- Takes the drive of a small toy round a right angle, from the motor to a spur gear, and slows it three times.
- Datum: the point where its own axis crosses the motor's axis.
- Motor pinion: 9 teeth, module 0.3, 20°, shifted out 0.3 module, 1.73 mm tip radius. Its teeth lie 3.1 to 5.3 mm from the datum along the motor's axis.
- Next wheel: 30 teeth, module 0.3, 20°, shifted in 0.3 module, on a parallel axis 5.85 mm away, from 0.9 mm on one side of the datum to 0.6 mm on the other.
- It turns on a fixed 1.0 mm steel pin. On the 0.6 mm side a wall stands at 3.9 mm.
- A 2.5 mm shaft runs parallel to its axis, 6.4 mm away.
- 17,300 rpm at full speed; the stalled motor gives 0.46 mN m. Greased.
- Yearly need: 100,000.

Three times nine gives 27 teeth on the face of a disc. A face gear works with a plain spur pinion and isn't sensitive to how far along its shaft the pinion sits, as a bevel pair would be.

The teeth lie between radii of 3.95 and 4.6 mm, well inside the pinion's length. The disc behind them is 0.9 mm thick and 9.35 mm across, and clears the parallel shaft by about 0.5 mm.

A 9-tooth pinion, 1.8 mm wide, is moulded on the same axis and covers the next wheel's full width. A round shoulder between the two keeps that wheel off the crown. On the other side a 4.2 mm hub runs to 0.15 mm from the wall, which takes the thrust of the mesh.

PA6 gives small, tough teeth, and the 1.06 mm bore runs directly on the steel pin. Both sets of teeth lie in the same half of the mould, so they stay true to each other.

The model, in CadQuery:

```python
"""Crown gear.

It turns about z, and z = 0 is the free end of its small pinion. The datum, on the motor's axis, is at z = 1.05; the wall lies toward +z.
"""

import math
import cadquery as cq

DRAFT = 1.0  # degrees
END_PLAY = 0.15  # at each end
LEAD_IN = 0.3
MODULE = 0.3
PRESSURE, SHIFT, BACKLASH = 20.0, 0.3, 0.05
PINION_TEETH = 9
CROWN_TEETH = 27
FACE_W, CROWN_PINION_W = 1.5, 1.8
PINION_ADDENDUM = 0.95  # modules; the tips keep a land
PINION_R = MODULE * (PINION_TEETH / 2 + PINION_ADDENDUM + SHIFT)
CROWN_DROP = 63.0  # degrees from +x round to the motor; the next wheel lies on -x
CROWN_R, CROWN_WEB = (3.95, 4.6), 0.9
CROWN_TIP, CROWN_ROOT = 1.17, PINION_R + 0.08  # from the motor's axis
GEARBOX_X = 3.9
SECOND_X, PINION_W = -GEARBOX_X + END_PLAY, 2.85
CROWN_X = SECOND_X + PINION_W + FACE_W + END_PLAY - CROWN_PINION_W
PIN_BORE = 1.06


def turned(profile):
    """An upright solid of revolution from (radius, z) corners; it is closed along its axis."""
    points = [(0, profile[0][1]), *profile, (0, profile[-1][1])]
    return cq.Workplane("XZ").polyline(points).close().revolve(360, (0, 0), (0, 1))


def narrowed(r, height):
    """The radius that the draft leaves of r after so much height."""
    return r - height * math.tan(math.radians(DRAFT))


def half_tooth(r):
    """Half the angle that an involute tooth of the pinion spans at radius r, in radians."""
    involute = lambda a: math.tan(a) - a
    pitch, alpha = MODULE * PINION_TEETH / 2, math.radians(PRESSURE)
    thickness = MODULE * (math.pi / 2 + 2 * SHIFT * math.tan(alpha)) - BACKLASH / 2
    return thickness / (2 * pitch) + involute(alpha) - involute(math.acos(min(1, pitch * math.cos(alpha) / r)))


def pinion_outline():
    """A spur gear with a tooth on +x."""
    root = MODULE * (PINION_TEETH / 2 - 1.25 + SHIFT)
    base = MODULE * PINION_TEETH / 2 * math.cos(math.radians(PRESSURE))
    middle = (base + PINION_R) / 2

    def at(r, s, k):
        angle = 2 * math.pi * k / PINION_TEETH + s * half_tooth(r)
        return r * math.cos(angle), r * math.sin(angle)

    outline = cq.Workplane("XY").moveTo(*at(root, -1, 0))
    for k in range(PINION_TEETH):
        if k > 0:
            outline = outline.lineTo(*at(root, -1, k))
        outline = (
            outline.lineTo(*at(base, -1, k))
            .threePointArc(at(middle, -1, k), at(PINION_R, -1, k))
            .lineTo(*at(PINION_R, 1, k))
            .threePointArc(at(middle, 1, k), at(base, 1, k))
            .lineTo(*at(root, 1, k))
        )
    return outline.close()


def crown_tooth():
    """A face gear tooth: at each radius a rack that rolls on the motor's pinion."""
    sections = []
    for r in CROWN_R:
        roll = r * PINION_TEETH / CROWN_TEETH
        slope = math.tan(math.acos(MODULE * PINION_TEETH / 2 * math.cos(math.radians(PRESSURE)) / roll))
        half = math.pi * r / CROWN_TEETH - roll * half_tooth(roll) - BACKLASH
        at = lambda x, s: cq.Vector(r, s * max(half + (x - roll) * slope, 0.07), x - CROWN_X)
        corners = [at(CROWN_TIP, -1), at(CROWN_TIP, 1), at(CROWN_ROOT, 1), at(CROWN_ROOT, -1)]
        sections.append(cq.Wire.makePolygon(corners, close=True))
    return cq.Solid.makeLoft(sections, True)


web = CROWN_ROOT - CROWN_X
back = web + CROWN_WEB
top = -SECOND_X - CROWN_X
shoulder_r, crown_r, hub_r = PINION_R + 0.07, CROWN_R[1] + 0.075, 2.1

body = turned([
    (narrowed(shoulder_r, web - CROWN_PINION_W), CROWN_PINION_W),  # its shoulder keeps the second gear off the crown
    (shoulder_r, web),
    (crown_r, web),
    (narrowed(crown_r, CROWN_WEB), back),
    (hub_r, back),
    (narrowed(hub_r, top - back), top),
])

tooth = crown_tooth()
teeth = (
    cq.Workplane("XY")
    .polarArray(0, CROWN_DROP + 180 / CROWN_TEETH, 360, CROWN_TEETH)
    .eachpoint(lambda loc: tooth.moved(loc))
)

# an upright hole with a lead-in at its mouth
bore = turned([(PIN_BORE / 2 + LEAD_IN, top), (PIN_BORE / 2, top - LEAD_IN), (PIN_BORE / 2, 0)])

result = pinion_outline().extrude(CROWN_PINION_W).union(body).union(teeth).cut(bore)
```
